Two hydraulic valve banks stand on the right deck of a drill rig and run hot. They need a removable cover, 60 a year. Datum: x forward and y left from the machine's middle, z from the ground.

The deck's top is at z 890; its outer edge, at y -747, turns down to z 830. The banks and their hoses fill x -420 to 220, y -350 to -730, up to z 1,110; two hoses bow out under the neighbours, to about x -490 and 265. The engine hood ends behind at x -460, z 1212. The next cover starts at x 22 and covers the rest; its top lies on a line that falls forward from the hood's edge at 7.7°. In the outer wall, the hood's edge runs from x -460, z 1150 to x -270, z 845, and the next cover's from x 20, z 1105 to x 205, z 845. Leave about 2 mm at each seam.

M8 threads: deck top at x -400 and -20, y -278; deck edge at x -20, z 856. Rain and stones fall on it.

The hood and the next cover close the ends, so this piece only needs a top and two walls. I fold it from one 3 mm S235 sheet, laser cut with its vents.

The top follows the 7.7° slope. Its rear edge is cut upright, 2 mm from the hood's; cut square to the slope, it would have to stand 4 mm off at the top to leave 2 mm at the foot of the bends, 15 mm lower. The outer wall lies on the deck's edge and is cut along both slanted seams, with its foot at z 845. The inner wall, at y -300, ends in a flange that turns away from the valves, so its two screws can be reached from outside. With the one at the deck's edge, three M8 screws release the cover. The next cover's wall hangs over the front of its foot, so pull it 5 mm outward before lifting it.

Heat leaves through 42 cross slots in the top, 76 x 6 mm, in 14 rows of three. Air enters through four bent slots, 18 mm wide, in the outer wall. The open top slots let rain in; the banks have to stand that. Fewer slots, as wide as those in the wall, would also let in stones up to 18 mm thick, which can damage the coils and hoses. At 6 mm, only grit and thin chips fall through. The 42 slots leave about 190 cm² open, more than the 160 cm² of the side slots.

CAD program (build123d, mm):

```python
"""Valve cover."""

import math
from build123d import *

COVER_T = 3
BEND_R = 1.5  # inner radius, in thicknesses
CLEAR = {4: 4.5, 5: 5.5, 6: 6.6, 8: 9, 10: 11, 12: 13.5, 16: 17.5}  # clearance holes
DECK_Z = 890
BODY_Y = 750
WELL_Y = 300
SKIRT_Z = 845
SCREW_Z = 856
SIDE_SCREWS_X = (-1060, -820, -400, -20, 240, 520)
FOOT_SCREWS_X, FOOT_Y, FOOT_SCREW_Y = (-400, -20, 240, 520), 262, 278
SHOULDER = (-460, 1212)
POD_SLOPE = 7.7
POD_SEAM_X = 20
SEAM = 2
HOOD_SEAM = ((-460, 1150), (-270, SKIRT_Z))
POD_SEAM = ((POD_SEAM_X, 1105), (205, SKIRT_Z))
VENT_W, VENT_PITCH = 24, 107
POD_VENT_X, POD_VENT_Z, POD_VENT_LEAN, POD_VENTS = -356, 946, 33, 4
TOP_VENTS = (range(70, 331, 20), (-660, -560, -460))
TOP_VENT = (76, 6)  # too narrow for stones that could damage the coils and hoses
SIDE, ACROSS, CUT = Plane.XZ, Plane.YZ, Mode.SUBTRACT
X, Y, Z = Vector(1, 0, 0), Vector(0, 1, 0), Vector(0, 0, 1)
POD = Pos(SHOULDER[0], 0, SHOULDER[1]) * Rot(0, POD_SLOPE, 0)


def outline(*corners, mode=Mode.ADD):
    """A polygon in the open sketch; a corner's third number is its radius."""
    face = Face(Wire.make_polygon([corner[:2] for corner in corners]))
    for x, y, *radius in corners:
        if radius:
            face = face.fillet_2d(radius[0], [face.vertices().sort_by_distance((x, y, 0))[0]])
    add(face, mode=mode)


def tight_outline(*circles, mode=Mode.ADD):
    """The outline drawn tight round circles (x, y, radius) and points (x, y), taken anticlockwise."""
    circles = [(Vector(x, y), radius[0] if radius else 0) for x, y, *radius in circles]
    pairs = list(zip(circles, circles[1:] + circles[:1]))
    turns = [math.degrees(math.atan2((b - a).Y, (b - a).X) - math.acos((r - s) / (b - a).length)) for (a, r), (b, s) in pairs]
    edges = []
    for k, ((a, r), (b, s)) in enumerate(pairs):
        before, after = turns[k - 1], turns[k]
        if r:
            edges.append(Edge.make_three_point_arc(*(a + X.rotate(Axis.Z, t) * r for t in (before, before + (after - before) % 360 / 2, after))))
        edges.append(Edge.make_line(a + X.rotate(Axis.Z, after) * r, b + X.rotate(Axis.Z, after) * s))
    add(Face(Wire(edges)), mode=mode)


def folded(t, *points, radius=None):
    """The section of a folded sheet: the points lie on one face, and the metal is to their left."""
    radius, points = radius or BEND_R * t, [Vector(p) for p in points]
    ways = [(b - a).normalized() for a, b in zip(points, points[1:])]
    near, far = [], []
    for p, before, after in zip(points, ways[:1] + ways, ways + ways[-1:]):
        q, turn = p + Z.cross(before + after) * (t / (1 + before.dot(after))), before.cross(after).Z
        near.append((p.X, p.Y, radius + t * (turn > 0)) if abs(turn) > 1e-6 else (p.X, p.Y))
        far.append((q.X, q.Y, radius + t * (turn < 0)) if abs(turn) > 1e-6 else (q.X, q.Y))
    outline(*near, *reversed(far))


def stub(d, way, length, *places, mode=Mode.ADD):
    """Round features that start at the places and run along way."""
    add([Solid.make_cylinder(d / 2, length, Plane(Vector(place), z_dir=way)) for place in places], mode=mode)


def drilled(d, way, depth, *places):
    stub(d, way, depth, *places, mode=CUT)


def at(frame, *point):
    return (frame * Pos(*point)).position


def pod_top(x):
    return SHOULDER[1] - (x - SHOULDER[0]) * math.tan(math.radians(POD_SLOPE))


def pod_cover(side, outer, inner):
    """A cover in the open part: a sloping top with a wall on each side. outer and inner are the walls' lower corners, from back to front; outer's first and last entries only give the top's ends."""
    t, r = COVER_T, COVER_T * (1 + BEND_R)
    (start, _), (end, _) = outer[0], outer[-1]
    run = lambda x: (x - SHOULDER[0]) / math.cos(math.radians(POD_SLOPE))
    with BuildSketch(Plane(POD * ACROSS.offset(run(start)).location)) as top:
        folded(t, *[(side * BODY_Y, -2 * r), (side * BODY_Y, 0), (side * WELL_Y, 0), (side * WELL_Y, -2 * r)][::side])
    extrude(top.sketch, amount=run(end) - run(start))
    back, front = [at(POD, run(x), 0, -2 * r) for x in (start, end)]
    for y, corners in ((BODY_Y, outer[1:-1]), (WELL_Y + t, inner)):
        with BuildSketch(SIDE.offset(-side * y)) as wall:
            outline((back.X, back.Z), *corners, (front.X, front.Z))
        extrude(wall.sketch, amount=side * t)
    foot = [x for x, z in inner if z == DECK_Z + 2 * r]
    with BuildSketch(ACROSS.offset(min(foot))) as flange:
        folded(t, *[(side * FOOT_Y, DECK_Z), (side * (WELL_Y + t), DECK_Z), (side * (WELL_Y + t), DECK_Z + 2 * r)][::side])
    extrude(flange.sketch, amount=max(foot) - min(foot))
    drilled(CLEAR[8], Z, t, *[(x, side * FOOT_SCREW_Y, DECK_Z) for x in FOOT_SCREWS_X if min(foot) < x < max(foot)])
    drilled(CLEAR[8], -side * Y, t, *[(x, side * BODY_Y, SCREW_Z) for x in SIDE_SCREWS_X if outer[2][0] < x < end])


def pod_vents(side):
    with BuildSketch(SIDE.offset(-side * BODY_Y)) as vents:
        for x in (POD_VENT_X + k * VENT_PITCH for k in range(POD_VENTS)):
            top = pod_top(x) - 95
            heel = x + (top - POD_VENT_Z) * math.tan(math.radians(POD_VENT_LEAN))
            for a, b in (((x + 14, top + 6), (x, top)), ((x, top), (heel, POD_VENT_Z)), ((heel, POD_VENT_Z), (heel + 38, POD_VENT_Z))):
                tight_outline((*a, VENT_W / 2 - 3), (*b, VENT_W / 2 - 3))
    extrude(vents.sketch, amount=side * COVER_T, mode=CUT)


POD_FOOT_Z = DECK_Z + 2 * COVER_T * (1 + BEND_R)

start, end = SHOULDER[0], POD_SEAM_X
with BuildPart() as cover:
    pod_cover(-1, [(start, 0), *[(x + SEAM, z + SEAM * (z > SKIRT_Z)) for x, z in HOOD_SEAM], *[(x - SEAM, z) for x, z in reversed(POD_SEAM)], (end, 0)], [(start - 2, POD_FOOT_Z), (end - 2, POD_FOOT_Z)])
    add(Solid.make_box(10 + SEAM, BODY_Y, 400, Plane((start - 10, -BODY_Y - 10, DECK_Z - 10))), mode=CUT)  # cuts the rear edge upright, a seam's width from the hood
    pod_vents(-1)
    with BuildSketch(Plane(POD)):
        with Locations(*[(u, y) for u in TOP_VENTS[0] for y in TOP_VENTS[1]]):
            SlotOverall(*TOP_VENT, rotation=90)
    extrude(amount=-COVER_T, mode=CUT)

result = cover.part
```
